We need a bracket, two a year, that holds a vertical thruster out to the side of a frame post on an underwater robot.

Datum is the thruster's upright axis, at the joint between motor housing and neck. Housing and neck are both plain cylinders 30 mm across, so there is no shoulder to lean on. The neck is free for 46 mm below the joint; then an 88 mm propeller duct begins. The post is a 20 mm square upright whose near face is 62 mm from the axis. Two 5.5 mm holes run through it on its centreline, 6 and 18 mm below the joint.

Thrust is 22 N up or down along the axis. The thruster has to be removable and may not be drilled. It is used in fresh water with silt.

With no shoulder on the thruster, friction has to hold 22 N both ways, so the neck sits in a split ring pinched by an M4 screw. The ring is bored 30 mm with a 4 mm wall and a 1.5 mm slit.

A straight arm reaches the post 62 mm away. It is 20 mm wide, like the post's face. The thrust bends it with 22 × 62 = 1.36 N m, and the bolts stand one above the other to resist that. A height of 24 mm puts them 6 and 18 mm from the foot's edge, and the farther one then pulls with 1360 / 20 = 68 N, little for M5. The clamp ends 22 mm above the duct.

Milled 6061 plate makes ring and arm in one piece. Four 6 mm cross-holes take about 6 g out of the arm; they stop short of the tapped holes in the foot.

The model, in CadQuery:

```python
"""Heave clamp. Z is the thruster's axis, upward; z = 0 is the clamp's underside, 24 below the joint of housing and neck."""

import math
import cadquery as cq

PITCH = {3: 0.5, 4: 0.7, 5: 0.8, 6: 1, 10: 1, 16: 1.5}
CLEAR = {3: 3.4, 4: 4.5, 5: 5.5}
HALF = 10
STATION_Y = 343
HEAVE_Y = 415
NECK_D = 30
CLAMP_WALL, CLAMP_LUG, CLAMP_LUG_W, CLAMP_SLIT, CLAMP_FILLET = 4, 11, 16, 1.5, 4
bore, reach, foot, t, bolts = NECK_D, HEAVE_Y - STATION_Y - HALF, 20, 24, [(0, 6), (0, 18)]


def tapped(at, screw, length):
    """A tapped hole toward +Y; it is drilled two pitches deeper and ends in the drill's point."""
    d = screw - PITCH[screw]
    depth = length + 2 * PITCH[screw]
    return (
        cq.Workplane("XY", origin=at)
        .polyline([(0, 0), (screw / 2, 0), (screw / 2, length), (d / 2, length), (d / 2, depth), (0, depth + 0.3 * d)])
        .close()
        .revolve(360, (0, 0), (0, 1))
    )


def clamp_outline():
    """A ring about the origin, its foot toward -Y and its pinch lug toward +Y."""
    outer = bore / 2 + CLAMP_WALL
    return (
        cq.Workplane("XY")
        .circle(outer)
        .extrude(t)
        .union(cq.Workplane("XY").center(0, -reach / 2).rect(foot, reach).extrude(t))
        .union(cq.Workplane("XY").center(0, (outer + CLAMP_LUG) / 2).rect(CLAMP_LUG_W, outer + CLAMP_LUG).extrude(t))
        .edges("|Z")
        .filter(lambda e: abs(math.hypot(e.Center().x, e.Center().y) - outer) < 0.01 and abs(e.Center().y) > 1)
        .fillet(CLAMP_FILLET)
    )


part = (
    clamp_outline()
    .cut(cq.Workplane("XY").circle(bore / 2 + 0.02).extrude(t))
    .cut(cq.Workplane("XY").center(0, bore).rect(CLAMP_SLIT, 2 * bore).extrude(t))
)

# pinch screw: clearance on the +X side of the slit, thread on the other
pinch_y = bore / 2 + CLAMP_WALL + CLAMP_LUG / 2 - 0.5
pinch = cq.Workplane("YZ", origin=(0, pinch_y, t / 2))
part = part.cut(pinch.circle(CLEAR[4] / 2).extrude(CLAMP_LUG_W / 2))
part = part.cut(pinch.circle(4 / 2).extrude(-CLAMP_LUG_W / 2))

for u, z in bolts:
    part = part.cut(tapped((u, -reach, z), 5, 11.5))

windows = (
    cq.Workplane("YZ")
    .pushPoints([(y, z) for y in (-27, -39) for _, z in bolts])
    .circle(6 / 2)
    .extrude(foot / 2, both=True)
)

result = part.cut(windows)
```
